- Closes the underside of a spray head on a drone, holds the motor of its spinning disc and brings liquid to the disc.
- Datum: motor axis at the head's lower rim; z up, x toward the feed.
- Housing: rim 54 mm across, pilot holes for 2.9 mm screws at y ±30.
- Motor, above: 10 mm pilot, M3 threads at y ±12.5. Its shaft carries a 9.6 mm slinger at z -4 to -5.
- Feed: soft tube of 8 mm bore, coming down at x 38. It is 66.5 mm long and shut in under the valve's plate at z 68, so it can't slip off a plain spigot.
- Disc, below: liquid must fall through a 38 mm opening at z -24. Outside it, teeth spin up to z -20.5.
- Flow: 8 L/min at up to 1.7 bar.
- Pesticides, constant wetting, vibration at 14,000 rpm.
- 40,000 a year, two per drone.

Liquid arrives 38 mm off the axis but has to land inside a 19 mm radius, clear of the shaft. I build the duct into the cap, so there is no loose pipe beside the spinning disc. PP-GF30 stands up to the pesticides, and moulding forms the duct at this volume.

The plate is 3 mm thick. A 9.3 mm spigot, 14 mm long, stretches the feed tube. An 11 mm wide bar under the plate carries the liquid inward to a spout at x 13. The spout ends at z -19, above the teeth, and its outside stays within 17.5 mm of the axis.

A slide pulls the cross bore out sideways. It leaves a 7 mm mouth for a rubber plug. The passages start at about 6 mm and taper to 5.6 mm at the narrowest, where 8 L/min flows at 5.4 m/s and costs about 0.15 bar of velocity head.

The model, in CadQuery:

```python
"""Feed cap. Carries the motor, and leads the liquid from the spigot to a spout over the disc. A rubber plug shuts the cross bore.
The head's lower rim, z 0 in the brief, lies at z -152 here."""

import cadquery as cq

SMALL_MOTOR_BOLTS = [(0, 12.5), (0, -12.5)]
HEAD_D = 54
FEED_Z = -152
FEED_X = 38
FEED_SCREWS = [(0, 30), (0, -30)]


def rod(d, start, end, at=(0, 0), draft=0):
    """Round boss or hole, d across at the start."""
    return cq.Workplane("XY", origin=(*at, start)).circle(d / 2).extrude(end - start, taper=draft)


FEED_BORE = (FEED_X + 11, 0, FEED_Z - 5.5)
SPOUT_X = 13
BARB_D = 9
BARB_LONG = 14

head = rod(HEAD_D, FEED_Z, FEED_Z - 3)

ear = cq.Sketch().rect(7, 8.5).vertices().fillet(3)
ears = (
    cq.Workplane("XY", origin=(0, 0, FEED_Z))
    .pushPoints([(0, 29.25), (0, -29.25)])
    .placeSketch(ear)
    .extrude(-3)
)

bar_start = SPOUT_X - 5.5
bar_end = FEED_BORE[0] + 1
bar = (
    cq.Workplane("XY", origin=((bar_start + bar_end) / 2, 0, FEED_Z))
    .placeSketch(cq.Sketch().rect(bar_end - bar_start, 11).vertices("<X").fillet(5))
    .extrude(-11, taper=1)
    .cut(cq.Workplane("YZ", origin=FEED_BORE).rect(20, 20).extrude(5))
)

feed_bore = (
    cq.Workplane("YZ", origin=(FEED_BORE[0] - 7, 0, FEED_BORE[2]))
    .circle(6.4 / 2)
    .extrude(SPOUT_X - 2 - (FEED_BORE[0] - 7), taper=0.55)
)
plug_seat = cq.Workplane("YZ", origin=FEED_BORE).circle(7 / 2).extrude(-7)

screw_holes = (
    cq.Workplane("XY", origin=(0, 0, FEED_Z))
    .pushPoints(FEED_SCREWS + SMALL_MOTOR_BOLTS)
    .circle(3.3 / 2)
    .extrude(-3)
)

result = (
    head.union(ears)
    .union(bar)
    .union(rod(9, FEED_Z - 11, FEED_Z - 19, (SPOUT_X, 0), 1))
    .union(rod(BARB_D + 0.3, FEED_Z, FEED_Z + BARB_LONG, (FEED_X, 0), 0.6))
    .cut(rod(6, FEED_Z - 19, FEED_Z - 5, (SPOUT_X, 0), 0.6))
    .cut(rod(6, FEED_Z + BARB_LONG, FEED_Z - 6, (FEED_X, 0), 0.6))
    .cut(feed_bore)
    .cut(plug_seat)
    .cut(rod(10.2, FEED_Z, FEED_Z - 3))
    .cut(screw_holes)
)
```
